Please design the left wall of a floor grinder's rear frame; 150 a year. Y runs rearward from the grinding head's axis, z up from the floor.

- Wheel housing: 81.7 mm spigot at (660, 165), four M8 on a 110 mm circle at 45 degrees.
- Ballast pivot: four M10 at 45 degrees on a 74 mm circle round (580, 525).
- Front arm, on the outer face: two 8 mm pins at (440, 358) and (440, 490).
- Cross plates, 5 mm, with 60 mm tabs. Level tabs start at (560, 70), (750, 450), (750, 895), (420, 595), (520, 595); upright ones at (400, 110), (770, 240), (680, 640).
- Deck tabs centred at y 720 and 940; its top falls 0.24 per mm from (640, 997).
- M6 screws: cover at y 652, z 690, 840, 980; tap bracket at y 687 and 713, z 788; cord cleat at y 826 and 858, z 880.

The wheel carries up to 2.5 kN, 76 mm outboard, when the machine is tipped back; the ballast pivot carries up to 3.1 kN, 100 mm outboard. Add a rear lifting point for 2.5 kN. Outdoor use, wet.

Everything mounts on one flat wall, so I make it a single laser-cut plate of 8 mm S355, without bends. It is welded into the frame and powder-coated with it.

The cross plates locate by the length of their tabs: slots are 60.2 mm long, but 6 mm high for 5 mm plate, so they go in easily and are welded shut. The deck's two slots are open at the top, so the deck drops in.

The wheel housing gets an 82 mm bore and 9 mm holes. The two arm pins are pressed into holes reamed to 7.98 mm. Cover and tap bracket screw into M6 threads in the plate itself, which saves nuts behind it. The bracket's holes sit 8 mm further rearward than the brief has them, at y 695 and 721. At y 687 the front thread would span y 684 to 690, and the upright cross plate at y 680 to 685 runs up past it on the inner face, to z 900. They would overlap by 1 mm, and a weld in that corner would run into the thread; at y 695 there are 7 mm between plate and thread for the weld. The holes stay 26 mm apart, so the bracket itself fits unchanged, and I ask its designer to place it 8 mm further rearward too.

The lifting eye is 32 mm, at (945, 862). Its nearest edge is 22 mm away, so 2.5 kN shears 2 × 22 × 8 mm² at 7 MPa. Two windows take out 2.2 kg.

The part in CadQuery (millimetres):

```python
"""Left side."""

from math import sin, tan
import cadquery as cq

CLEAR = {3: 3.4, 4: 4.5, 5: 5.5, 6: 6.6, 8: 9, 10: 11, 12: 13.5, 16: 17}
TIGHT = 0.02
DOWEL_D = 8
DOWEL_GRIP = DOWEL_D - TIGHT
INNER = 204
PLATE_T = 8
OUTER = INNER + PLATE_T
ARM_Z0 = 335
AXLE_Y = 660
TYRE_D = 330
AXLE_Z = TYRE_D / 2
PAN_Y0, PAN_Y1, PAN_Z, PAN_T = 400, 775, 70, 5
CABINET_Y0 = 680
CABINET_Y1 = 890
CABINET_Z0 = 450
CABINET_Z1 = 900
CABINET_T = 5
EYE_D = 32
REAR_EYE = (945, 862)
SHELF_Z = 600
DECK_Y0, DECK_Y1, DECK_Z, DECK_FALL, DECK_T = 640, 1000, 997, 0.24, 5
TAB, TAB_PLAY, TAB_SLOT = 60, 0.2, 6  # tabs locate the plates of each weldment by their length, and are welded shut
PAN_TABS = [(560, PAN_Z, TAB, PAN_T), (PAN_Y0, 110, PAN_T, TAB), (PAN_Y1 - PAN_T, 240, PAN_T, TAB)]  # y, z, long, high
CABINET_TABS = [(750, CABINET_Z0, TAB, CABINET_T), (CABINET_Y0, 640, CABINET_T, TAB), (750, CABINET_Z1 - CABINET_T, TAB, CABINET_T)]
SHELF_TABS = [(y, SHELF_Z - CABINET_T, TAB, CABINET_T) for y in (420, 520)]
DECK_TAB_YS, ARM_PINS = (720, 940), ((440, 358), (440, 490))
GEARBOX_PCD = 110
HOUSING_PILOT = 82
CLEAT_Y = 842
CLEAT_Z = 880
CLEAT_SPAN = 16
SWING_Y, SWING_Z = 580, 525


def outline(work, corners):
    """A closed wire through (x, y) corners; the third number rounds the corner."""
    points = [cq.Vector(x, y) for x, y, _ in corners]
    for k, (p, (_, _, r)) in enumerate(zip(points, corners)):
        a = (points[k - 1] - p).normalized()
        b = (points[(k + 1) % len(points)] - p).normalized()
        half = a.getAngle(b) / 2
        start, end = p + a * (r / tan(half)), p + b * (r / tan(half))
        middle = p + (a + b).normalized() * (r / sin(half) - r)
        work = work.lineTo(start.x, start.y) if k else work.moveTo(start.x, start.y)
        work = work.threePointArc((middle.x, middle.y), (end.x, end.y))
    return work.close()


def deck_z(y):
    return DECK_Z - DECK_FALL * (y - DECK_Y0)


cover_screws = [(652, z) for z in (690, 840, 980)]
TAP_Y, TAP_Z = 708, 760  # so far rearward that the front screw clears the weld of the cabinet's upright plate
tap_screws = [(TAP_Y + s * 13, TAP_Z + 28) for s in (-1, 1)]
cleat_screws = [(CLEAT_Y + s * CLEAT_SPAN, CLEAT_Z) for s in (-1, 1)]
SIDE_OUTLINE = [(PAN_Y0 - 6, PAN_Z - 6, 15), (790, PAN_Z - 6, 30), (CABINET_Y1 + 8, 420, 100), (CABINET_Y1 + 8, 760, 100), (DECK_Y1 + 6, 870, 30),
                (DECK_Y1 + 6, deck_z(DECK_Y1) + 4, 8), (628, deck_z(628) + 5, 5), (628, 640, 15), (500, 640, 60), (372, 606, 30), (372, ARM_Z0 - 5, 15), (PAN_Y0 - 6, 300, 30)]

# drawn in (y, z) on the inner face
plate = outline(cq.Workplane("YZ", origin=(-INNER, 0, 0)), SIDE_OUTLINE).extrude(-PLATE_T)
for window in ([(450, 140, 15), (555, 140, 15), (555, 250, 15), (590, 300, 15), (450, 300, 15)], [(520, 345, 15), (760, 345, 15), (790, 415, 15), (520, 415, 15)]):
    plate = outline(plate, window).cutBlind(-PLATE_T)

for y, z, long, high in PAN_TABS + CABINET_TABS + SHELF_TABS:
    width, height = (TAB + TAB_PLAY if size == TAB else TAB_SLOT for size in (long, high))
    plate = plate.pushPoints([(y + long / 2, z + high / 2)]).rect(width, height).cutBlind(-PLATE_T)

for y in DECK_TAB_YS:
    deck = cq.Plane(origin=(0, y, deck_z(y)), xDir=(1, 0, 0), normal=(0, DECK_FALL, 1))
    slot = (
        cq.Workplane(deck)
        .workplane(offset=-DECK_T)
        .box(2 * OUTER + TAB_PLAY, TAB + TAB_PLAY, 3 * DECK_T, centered=(True, True, False))
    )
    plate = plate.cut(slot)

result = (
    plate
    .pushPoints(ARM_PINS).hole(DOWEL_GRIP)
    .pushPoints(cleat_screws).hole(CLEAR[6])
    .pushPoints([(AXLE_Y, AXLE_Z)]).hole(HOUSING_PILOT)
    .pushPoints([REAR_EYE]).hole(EYE_D)
    .pushPoints(cover_screws + tap_screws).hole(6)
    .center(AXLE_Y, AXLE_Z)
    .polarArray(GEARBOX_PCD / 2, 45, 360, 4).hole(CLEAR[8])
    .center(SWING_Y - AXLE_Y, SWING_Z - AXLE_Z)
    .polarArray(37, 45, 360, 4).hole(CLEAR[10])
)
```
